- Carries the low-power electronics of an electric tractor and is lifted in and out, ready wired, through a hatch in the top plate. 25 a year.
- Datum: the hatch's centre, x sideways, y rearward. The hatch is 310 x 238 mm with 6 mm corners.
- It rests on two cross ledges with M6 threads at (±142, -109) and (±142, 102). Batteries lie 13 mm below the ledges' top.
- Units, each with four M4 threads in its base:
  - charger 112 x 170, threads 94 x 152 apart, 2.3 kg
  - converter 70 x 60, threads 52 x 42
  - radio receiver 56 x 60, threads 38 x 42
  - controller box 170 x 128, threads 100 x 60
- About 3 kg in all, with jolts of 5 g.
- Dry, but damp air.

A flat plate is enough. At 5 g the units weigh about 150 N; in the middle of the 211 mm between the ledges that bends a 3 mm sheet to only 17 MPa. In 5052-H32 it needs no coating, and one laser cut makes it complete.

The outline is 306 x 232 mm, which leaves 2 mm at the hatch's sides and 3 mm at front and rear. Its 8 mm corners pass the hatch's 6 mm ones.

The long charger takes one half, at x -78. On the other half the controller box lies in front, with converter and receiver side by side behind it, 2 mm from the box. All four just fit this way.

The units are screwed on from below through sixteen 4.5 mm holes. Low button heads stand down 2.2 mm, so about 11 mm remain above the batteries. Four 6.6 mm holes near the corners take the M6 screws from above, so the loaded shelf comes out without touching the units.

CAD program (build123d, mm):

```python
"""Shelf. The origin lies 197 mm ahead of the hatch's centre, level with the ledges' top; y runs rearward, z up."""

from build123d import *

SIDES = (1, -1)
CLEAR = {3: 3.4, 4: 4.5, 5: 5.5, 6: 6.6, 8: 9, 10: 11, 12: 13.5, 14: 15.5}  # clearance holes
HATCH_HALF, HATCH_Y = 155, (78, 316)
LEDGE_YS = (88, 299)
SHELF_T = 3
SHELF_SPOTS = [(s * 142, y) for s in SIDES for y in LEDGE_YS]
SHELF_UNITS = {"Charger": ((-78, 200), (112, 170, 58)), "Converter": ((25, 255), (70, 60, 34)), "Receiver": ((105, 255), (56, 60, 28))}
BOX_AT = (66, 159)
BOX_SPOTS = [(x * 50, y * 30) for x in SIDES for y in SIDES]


def moved(spots, by):
    return [(x + by[0], y + by[1]) for x, y in spots]


def circles(spots, d, plane=Plane.XY):
    with BuildSketch(plane) as sketch:
        with Locations(*spots):
            Circle(d / 2)
    return sketch.sketch


def panel(w, h, corner, plane=Plane.XY, at=(0, 0)):
    with BuildSketch(plane) as sketch:
        with Locations(at):
            RectangleRounded(w, h, corner)
    return sketch.sketch


CUT = Mode.SUBTRACT


def unit_spots(name):
    """The four tapped holes under a unit on the shelf."""
    w, d, _ = SHELF_UNITS[name][1]
    return [(x * (w / 2 - 9), y * (d / 2 - 9)) for x in SIDES for y in SIDES]


with BuildPart() as part:
    extrude(panel(2 * HATCH_HALF - 4, HATCH_Y[1] - HATCH_Y[0] - 6, 8, at=(0, sum(HATCH_Y) / 2)), SHELF_T)
    extrude(circles(SHELF_SPOTS, CLEAR[6]), SHELF_T, mode=CUT)
    extrude(circles([p for name, (at, _) in SHELF_UNITS.items() for p in moved(unit_spots(name), at)], CLEAR[4]), SHELF_T, mode=CUT)
    extrude(circles(moved(BOX_SPOTS, BOX_AT), CLEAR[4]), SHELF_T, mode=CUT)

result = part.part
```
